Customers plug their own sensors into three sockets at a palletizing robot's wrist. The sockets need a panel that closes the opening in the cast housing.

From the middle of the opening:
- Opening: 112 mm wide, 44 mm high.
- Four M5 threads in the flat face round it, at ±71 mm across and ±24 mm up.
- The recess for the panel ends 85 mm to one side and 38 mm above and below; the other side is open further.
- Sockets: M16 × 1.5, in a level row at 36 mm pitch, centred. The collar outside is 20 mm across, and the nut inside measures 19 mm across flats and 4 mm thick. The thread is 11 mm long.

A cable may be tugged with 100 N. Dust and splashes of product. 300 a year.

This is a flat cover, 162 × 68 mm. It overlaps the opening by 25 mm at the ends, where the screws are, and by 12 mm above and below. The recess keeps 4 mm of air round it.

The socket's thread allows 11 − 4 = 7 mm of wall at most. I take 3 mm DC01. Even as a simple strip across the 142 mm between screws, a 100 N tug at the middle gives 3.6 N m. The section through a socket hole is 51.6 mm wide, or 77 mm³, so the stress is 46 MPa.

The three holes are 16.4 mm, an easy fit for the M16 threads. The screw holes are 5.5 mm.

Laser cutting makes the whole shape with its 6 mm corners. Tumbling takes off the burrs, and black powder coating protects the steel from splashes.

The part in CadQuery (millimetres):

```python
"""User plate."""

import cadquery as cq

CLEAR = {3: 3.4, 4: 4.5, 5: 5.5, 6: 6.6, 8: 9, 10: 11, 12: 13.5, 16: 17.5, 20: 22}
USER_HALF = (81, 34)
USER_T = 3
USER_SOCKETS = (-36, 0, 36)
USER_SCREWS = [(x * (USER_HALF[0] - 10), y * (USER_HALF[1] - 10)) for x in (-1, 1) for y in (-1, 1)]

result = (
    cq.Workplane("XY")
    .rect(2 * USER_HALF[0], 2 * USER_HALF[1])
    .extrude(USER_T)
    .edges("|Z")
    .fillet(6)
    .faces(">Z")
    .workplane(origin=(0, 0, USER_T))
    .pushPoints(USER_SCREWS)
    .hole(CLEAR[5])
    .faces(">Z")
    .workplane(origin=(0, 0, USER_T))
    .pushPoints([(y, 0) for y in USER_SOCKETS])
    .hole(16.4)
)
```
